This is the side wall of a belt cover, IP54, lifted off by hand for belt changes. Zero is the base plate's underside; lengths count from its middle.

- Base plate: 278 x 140.4, corners R22, 17 thick, with M3 threads at height 8.5, 92.5 either side of the middle, front and back.
- Sponge gasket on its top edge: 280.4 x 142.4 outside, 4 wide, height 17 to 23.
- Pulleys and their screws reach 77.2.
- A 2.5 mm lid is welded in at the top.
- A socket 22 across stands out in front, 15 left of the middle, at height 8.5; the cover must lift off over it.
- Below zero, on the right half, a sliding plate 135 deep reaches up to 139 from the middle.

We make 300 a year.

For 300 covers a year I avoid a press tool. One laser-cut strip of 2.5 mm 5052 is rolled at four R25 corners, and a 0.4 mm seam at the back is welded together with the lid.

Inside it measures 279 x 141 mm. That clears the base plate by 0.5 and 0.3 mm a side and squeezes the gasket by 0.7 of its 4 mm, little enough to slide by hand. A milled lead-in, 1 mm at 30 degrees, guides the edge over the sponge.

At 81 mm high, the lid's underside stays 1.3 mm above the pulley screws. The right half has a skirt 6 mm deeper, still 0.5 mm clear of the sliding plate. A 25 mm notch, open below, passes the socket. It ends at 21 mm, so the gasket seals only 2 mm above it. Four 4 mm holes take the M3 screws.

The model, in build123d:

```python
"""Housing wall. One strip, rolled at four corners and welded at the back.

Heights count from the base plate's underside, but x = 0 lies 70 left of the plate's middle.
"""

from math import radians, tan
from build123d import *

HOUSING_L, HOUSING_H, HOUSING_R, SKIRT = 284, 81, 25, 6
HOUSING_W, WALL, SEAM = 146, 2.5, 0.4
HOUSING_SCREW_PITCH, HOUSING_HOLE, EDGE_HOLE_Z = 185, 4, 8.5
SOCKET_X = 55
NOTCH_W = 25
LEAD_IN, LEAD_IN_ANGLE = 1, 30  # inside the wall's lower edge, to slip over the gasket
CENTRES = 140
UP = (Align.CENTER, Align.CENTER, Align.MIN)
MIDDLE = CENTRES / 2
HOUSING_SCREWS = (MIDDLE - HOUSING_SCREW_PITCH / 2, MIDDLE + HOUSING_SCREW_PITCH / 2)


def on_side(x, y, z):
    """A place on a face that looks along +y or -y."""
    return Plane((x, y, z), x_dir=(1, 0, 0), z_dir=(0, 1 if y > 0 else -1, 0)).location


LEAD_IN_L = LEAD_IN / tan(radians(LEAD_IN_ANGLE))

with BuildPart() as wall:
    with BuildSketch(Plane.XY.offset(-SKIRT)):
        with Locations((MIDDLE, 0)):
            RectangleRounded(HOUSING_L, HOUSING_W, HOUSING_R)
            RectangleRounded(HOUSING_L - 2 * WALL, HOUSING_W - 2 * WALL, HOUSING_R - WALL, mode=Mode.SUBTRACT)
        with Locations((MIDDLE, HOUSING_W / 2)):
            Rectangle(SEAM, 4 * WALL, mode=Mode.SUBTRACT)
    extrude(amount=SKIRT + HOUSING_H)
    with Locations((MIDDLE, 0, 0)):  # the skirt stays on the right half only
        Box(HOUSING_L, 2 * HOUSING_W, SKIRT, align=(Align.MAX, Align.CENTER, Align.MAX), mode=Mode.SUBTRACT)
    for z in (-SKIRT, 0):  # the lead-in, on the skirt and beside it
        with BuildSketch(Plane.XY.offset(z), mode=Mode.PRIVATE) as mouth, Locations((MIDDLE, 0)):
            RectangleRounded(HOUSING_L - 2 * (WALL - LEAD_IN), HOUSING_W - 2 * (WALL - LEAD_IN), HOUSING_R - WALL + LEAD_IN)
        funnel = extrude(mouth.sketch, amount=LEAD_IN_L + 0.2, taper=LEAD_IN_ANGLE, mode=Mode.PRIVATE)
        add(funnel if z else split(funnel, Plane.YZ.offset(SOCKET_X), Keep.BOTTOM, mode=Mode.PRIVATE), mode=Mode.SUBTRACT)
    with Locations((SOCKET_X, HOUSING_W / 2 - WALL - LEAD_IN, 0)):  # where the cutter runs out
        Cone(2 * LEAD_IN, 0, 2 * LEAD_IN_L, align=UP, mode=Mode.SUBTRACT)
    with BuildSketch(Plane(on_side(SOCKET_X, -HOUSING_W / 2, EDGE_HOLE_Z))):
        Circle(NOTCH_W / 2)
        Rectangle(NOTCH_W, 2 * EDGE_HOLE_Z, align=(Align.CENTER, Align.MAX))
    extrude(amount=-WALL, mode=Mode.SUBTRACT)
    with Locations(*(on_side(x, HOUSING_W / 2, EDGE_HOLE_Z) for x in HOUSING_SCREWS)):
        Hole(HOUSING_HOLE / 2)

result = wall.part
```
